Inboard root of a spring-balanced upright that leans about a shoulder axis. Places are (forward, up) from that axis, in the upright's frame; y is the distance from its middle.
- Bearing 12 x 21 x 5 on the axis, outer face at y = 22.9, loaded with about 1 kN. A fixed plate begins at 24.5.
- Side plate against y = 16.5: M4 screws from outside at (53, 6), (38.5, 28), (38.5, 41), and from inside at (16, 48).
- Casing: M3 from outside at (-39, -1).
- A fixed 10 mm buffer at radius 30 ends the lean. It travels from 41 to 111 degrees, counted from forward.
- Pulleys on 6 mm pins at (-5, -71.8) and (31, -65), inner rings at y = 8.9.
- A cord ends on a 4 mm post at (-18.5, -71.8) and wraps the first pin's axis at 17 mm pitch diameter. Three runs pull upward with 176 N each: two from the first pin's axis, the third from the second pulley.
- A fixed 10 mm post comes to (-12.9, -52.9).
- 100 a year.

Bearing, stop, pulleys and cord end all have to keep their places to each other, so I mill them in one piece of 6061 plate, the side with the posts first.

The plate is 6.35 mm thick and fills y = 16.5 to 22.9, which leaves 1.6 mm to the fixed plate. The bearing's seat is 5 mm deep; an 18 mm hole behind it leaves a lip for the outer ring. The buffer runs in an 11 mm wide slot, so it touches only at the ends.

A tail reaches down to the pulleys and carries the cords' 530 N. Its bosses rise to y = 8.9, where small lands meet only the inner rings. Round the first pin the boss is a 15.5 mm drum, which gives a 1.5 mm cord its 17 mm pitch. The pins' holes go right through boss and plate, 14 mm in all. The tail's rear edge is notched with 2 mm of clearance round the fixed post. Two windows save weight.

CAD program (FreeCAD, mm):

```python
"""Far hub. Its tail is notched for the post of the lever's pawl."""

import math
import FreeCAD as App
import Part
from FreeCAD import Vector

LEAN_BACK, LEAN_FORWARD = 45, 25  # line of the two pivots, from the vertical
SKEW = 4  # that line leans this much more than the casing
DRUM_SCREW = (-39, -1)
STOP_R = 30
STOP_D = 10
STOP_SLOT = 11
LEVER_LOCK_AT = 205
PAWL_PIVOT = (47, 27.5)
STUD_BODY = 10
SPAR_Y, SPAR_T, HUB_T, HUB_POST_Y = 13.5, 3.04, 6.35, 8.9  # the tail's pulleys stand off the carriage, toward which the cord bends the tail
TAIL_R = 72
CORD_D = 1.5
SMALL_PITCH = 17
POST_D, POST_NECK, POST_R = 4, 1.8, (15.5, 13.5)  # posts for the cords' eyes; from the middle of the big and of the small drum
TAIL_GUIDE = (31, -65)
TUBE_SCREW_X, TUBE_HUB_ZS = 38.5, (28, 41)
HUB_SPACER = (53, 6)
HUB_SCREW = (16, 48)


def sin(degrees):
    return math.sin(math.radians(degrees))


def cos(degrees):
    return math.cos(math.radians(degrees))


def polar(r, degrees, about=(0, 0)):
    return about[0] + r * cos(degrees), about[1] + r * sin(degrees)


TAIL = polar(TAIL_R, -90 - SKEW)
SPAR_OUT = SPAR_Y + SPAR_T
HUB_OUT = SPAR_Y + SPAR_T + HUB_T
FAR = 1
Y = Vector(0, 1, 0)


def outline(*corners):
    """A face through corners (x, z)."""
    return Part.Face(Part.makePolygon(at_y(0, [*corners, corners[0]])))


def belt(*discs):
    """A face whose edge runs anticlockwise round discs (x, z, r); it passes outside those with a negative r."""
    outs = []
    for (x0, z0, r0), (x1, z1, r1) in zip(discs, discs[1:] + discs[:1]):
        outs.append(math.degrees(math.atan2(z1 - z0, x1 - x0) - math.acos((r0 - r1) / math.hypot(x1 - x0, z1 - z0))))
    edges = []
    for i, (x, z, r) in enumerate(discs):
        turn = (outs[i] - outs[i - 1]) % 360
        if r < 0:
            turn -= 360
        arc = [polar(r, a, (x, z)) for a in (outs[i - 1], outs[i - 1] + turn / 2, outs[i])]
        x1, z1, r1 = discs[(i + 1) % len(discs)]
        line = [arc[2], polar(r1, outs[i], (x1, z1))]
        edges.append(Part.Arc(*at_y(0, arc)).toShape())
        edges.append(Part.LineSegment(*at_y(0, line)).toShape())
    return Part.Face(Part.Wire(edges))


def discs(d, y0, y1, *centres):
    """Equal round posts from y0 down to y1."""
    return [Part.makeCylinder(d / 2, y0 - y1, p, Y) for p in at_y(y1, centres)]


def arc_slot(r, start, end, width):
    inner, outer, middle = r - width / 2, r + width / 2, (start + end) / 2
    arcs = (
        [polar(outer, a) for a in (start, middle, end)],
        [polar(outer, end), polar(width / 2, end + 90, polar(r, end)), polar(inner, end)],
        [polar(inner, a) for a in (end, middle, start)],
        [polar(inner, start), polar(width / 2, start - 90, polar(r, start)), polar(outer, start)],
    )
    return Part.Face(Part.Wire([Part.Arc(*at_y(0, arc)).toShape() for arc in arcs]))


def across(face, y0, y1):
    """Extrudes a side view (x, z) from y0 to y1."""
    return face.translated(Y * y0).extrude(Y * (y1 - y0))


def at_y(y, places):
    return [Vector(x, y, z) for x, z in places]


def holes(part, points, out, d, depth, sink=0):
    """Holes from the face that looks along out; sink: diameter of a 90 degree countersink."""
    for p in points:
        part = part.cut(Part.makeCylinder(d / 2, depth, p, -out))
        if sink:
            part = part.cut(Part.makeCone(sink / 2, d / 2, (sink - d) / 2, p, -out))
    return part


CLEAR = {2: 2.4, 3: 3.4, 4: 4.5, 5: 5.5, 6: 6.6}
PIN_FIT = 0.03
BEARING_FIT = 0.014
LEAD_IN = 0.3
SINK = {3: 6.72, 4: 8.96, 5: 11.2, 6: 13.44}  # ISO 10642 heads


def sunk(part, points, out, m, depth):
    """Clearance holes for countersunk screws."""
    return holes(part, points, out, CLEAR[m], depth, sink=SINK[m])


def seats(part, points, out, d, depth, under=PIN_FIT):
    """Holes that take a pin or a bearing of diameter d with a press, with a lead-in."""
    return holes(part, points, out, d - under, depth, sink=d + 2 * LEAD_IN)


TAIL_POST = polar(POST_R[1], 180, TAIL)
TAIL_FLANGE = HUB_POST_Y + 0.3 + POST_NECK
TUBE_HUB_SCREWS = [(TUBE_SCREW_X, z) for z in TUBE_HUB_ZS]


def hub_cheek(side, shape):
    """The upright's root, with its bearing and stop slot."""
    short = math.degrees((STOP_SLOT - STOP_D - 0.1) / 2 / STOP_R)
    plate = across(shape, side * SPAR_OUT, side * HUB_OUT)
    plate = plate.cut(across(arc_slot(STOP_R, 90 - LEAN_BACK - SKEW + short, 90 + LEAN_FORWARD - SKEW - short, STOP_SLOT), side * SPAR_OUT, side * HUB_OUT))
    plate = holes(plate, at_y(side * HUB_OUT, [(0, 0)]), Y * side, 18, HUB_T)
    plate = seats(plate, at_y(side * HUB_OUT, [(0, 0)]), Y * side, 21, 5, BEARING_FIT)  # ISO 6801 bearing
    plate = holes(plate, at_y(side * HUB_OUT, [(34, 7)]), Y * side, 14, HUB_T)
    plate = sunk(plate, at_y(side * HUB_OUT, [HUB_SPACER, *TUBE_HUB_SCREWS]), Y * side, 4, HUB_T)
    plate = holes(plate, at_y(side * HUB_OUT, [HUB_SCREW]), Y * side, 4, HUB_T)
    plate = holes(plate, at_y(side * HUB_OUT, [DRUM_SCREW]), Y * side, 3, HUB_T)
    return plate


HUB_FRONT = [(*HUB_SPACER, 7), (*TUBE_HUB_SCREWS[1], 6.5), (*HUB_SCREW, 7)]

post = polar(math.hypot(*PAWL_PIVOT), LEVER_LOCK_AT + math.degrees(math.atan2(PAWL_PIVOT[1], PAWL_PIVOT[0])) + LEAN_FORWARD - SKEW)
shape = belt(*HUB_FRONT, (*polar(STOP_R, 111), 9), (*DRUM_SCREW, 5), (-20, -20, -8), (*post, -STUD_BODY / 2 - 2), (*TAIL_POST, 4.5), (*TAIL, 10), (*TAIL_GUIDE, 5.5), (36, -15, -6))
hub = hub_cheek(FAR, shape)
window = across(outline((0, -22), (4, -58), (26, -56), (22, -19)), SPAR_OUT, HUB_OUT)
window = window.makeFillet(4.9, [e for e in window.Edges if e.BoundBox.YLength > HUB_T / 2])
hub = hub.cut(window)
hub = hub.cut(across(arc_slot(24, 150, 178, 13), SPAR_OUT, HUB_OUT))
hub = hub.fuse(across(belt((*TAIL_POST, 4), (*TAIL, SMALL_PITCH / 2 + 1)), SPAR_OUT, TAIL_FLANGE))
for peg in (
    *discs(SMALL_PITCH - CORD_D, SPAR_OUT, HUB_POST_Y + 0.3, TAIL),  # the cord's fixed drum
    *discs(10, SPAR_OUT, HUB_POST_Y + 0.3, TAIL_GUIDE),
    *discs(8.2, SPAR_OUT, HUB_POST_Y, TAIL, TAIL_GUIDE),
):
    hub = hub.fuse(peg)
hub = hub.removeSplitter()
hub = holes(hub, at_y(HUB_OUT, [TAIL, TAIL_GUIDE]), Y, 6 - PIN_FIT, 16)
hub = seats(hub, at_y(TAIL_FLANGE, [TAIL_POST]), -Y, POST_D, HUB_OUT - TAIL_FLANGE)

result = hub.removeSplitter()
Part.show(result)
```
